This is the hand lever of a guitar capo. It swings a screw past dead centre to lock a clamp. Datum: its hinge axis, with distances along the lever.

- It hinges on a 2 mm dowel, 9 mm long, fixed in a frame bar 4.5 mm wide and 5.5 mm deep that ends 3.5 mm beyond the axis.
- An M5 × 0.8 screw crosses it squarely at 13 mm and pushes back with up to 130 N.
- It must stop on the frame bar itself: shut at 85.5° to the bar, open at about 36°. The shut stop may vary by only a few degrees.
- When shut at the middle setting, the clamp's jaw covers it out to 38 mm; a finger must get hold beyond that.
- Release takes up to 1.7 N·m at the hinge when dry, from a finger giving at most 40 N. The shut lever must also bear 40 N at its end.
- At most 12 mm wide; sweaty hands; 50,000 a year, with no forging or casting plant.

Drawn C45 flat bar, 9 × 5 mm, needs only sawing, drilling, tapping and slitting, then nickel plating. The thickness gives the screw one diameter of thread, and the width leaves 2 mm of wall on each side of it.

The lever reaches 61 mm from the hinge. That leaves 23 mm for the finger beyond the jaw and brings the dry release force, at the middle of that length, down to 1700 / 49.5 = 34 N.

A 4.65 mm slot forms two lugs, which turn on the dowel in 2.1 mm holes. The slot's end makes both stops. A land 0.9 mm high, tilted 4.5°, lies flat on the bar at 85.5°. From there a curved floor slopes away until the bar's end meets it in the open position. The land acts so close to the hinge that the holes are held to a position of 0.06 mm from it.

With 40 N at the end, the lugs see 40 × 55 = 2200 N·mm, about 120 MPa. When that force presses the lever onto its shut stop, the land acts only about 1.84 mm from the hinge, so land and dowel each take 40 × 61 / 1.84 = 1330 N. The lugs pass this on beside their holes at about 105 MPa.

The model, in FreeCAD:

```python
"""Lever."""

from math import cos, radians, sqrt, tan
import FreeCAD as App
import Part
from FreeCAD import Vector

FRAME_DEPTH = 5.5
FRAME_WIDTH = 4.5
FRAME_ANGLE = 64
END_BREAK = 0.4  # tumbled ends
FORK_WIDTH, FORK_NOSE, FORK_EDGE = 9, 2.3, 0.7
SLOT_WIDTH = FRAME_WIDTH + 0.15
LUG_HOLE = 2.1
LEVER_THICK, LEVER_REACH, LEVER_SLOT, SCREW_AT = 5, 61, 6.3, 13
LEVER_LOCKED, LAND = 21.5, 0.9  # the land in the slot lies flat on the frame bar at FRAME_ANGLE + LEVER_LOCKED = 85.5 degrees to it
FLOOR_RADIUS = 11  # the slot's floor, from the land outward; the frame's end meets it when the lever is open
THREAD = 5


def bar(start, end, depth, width, edge):
    """Bar with rounded edges, along the X axis."""
    box = Part.makeBox(end - start, depth, width, Vector(start, -depth / 2, -width / 2))
    return box.makeFillet(edge, [e for e in box.Edges if e.BoundBox.XLength > 0.01])


def forked_bar(reach, thick, slot):
    """Flat bar with a slot for the frame and a hole through both lugs."""
    lug_hole = Part.makeCylinder(LUG_HOLE / 2, 2 * FORK_WIDTH, Vector(0, 0, -FORK_WIDTH))
    body = bar(-FORK_NOSE, reach, thick, FORK_WIDTH, FORK_EDGE)
    body = body.makeFillet(END_BREAK, [e for e in body.Edges if e.BoundBox.XLength < 0.01])
    return body.cut(slot).cut(lug_hole)


def lever_slot():
    """The lever's slot; its end runs from the outer face to the inner: first the floor, then the land."""
    tilt = radians(90 - FRAME_ANGLE - LEVER_LOCKED)
    z = -SLOT_WIDTH / 2
    foot, top = [
        Vector(FRAME_DEPTH / 2 / cos(tilt) - y * tan(tilt), y, z)
        for y in (LEVER_THICK / 2 - LAND, LEVER_THICK / 2)
    ]
    start = Vector(LEVER_SLOT, -LEVER_THICK / 2, z)
    chord = foot - start
    sagitta = FLOOR_RADIUS - sqrt(FLOOR_RADIUS**2 - (chord.Length / 2) ** 2)
    middle = (start + foot) * 0.5 + Vector(chord.y, -chord.x, 0).normalize() * sagitta
    floor = Part.Arc(start, middle, foot).toShape()
    sides = Part.makePolygon([
        foot,
        top,
        Vector(-FORK_NOSE, LEVER_THICK / 2, z),
        Vector(-FORK_NOSE, -LEVER_THICK / 2, z),
        start,
    ])
    profile = Part.Wire([floor] + sides.Edges)
    return Part.Face(profile).extrude(Vector(0, 0, SLOT_WIDTH))


screw_hole = Part.makeCylinder(THREAD / 2, 2 * LEVER_THICK, Vector(SCREW_AT, -LEVER_THICK, 0), Vector(0, 1, 0))
lever = forked_bar(LEVER_REACH, LEVER_THICK, lever_slot()).cut(screw_hole)

result = lever
Part.show(result)
```
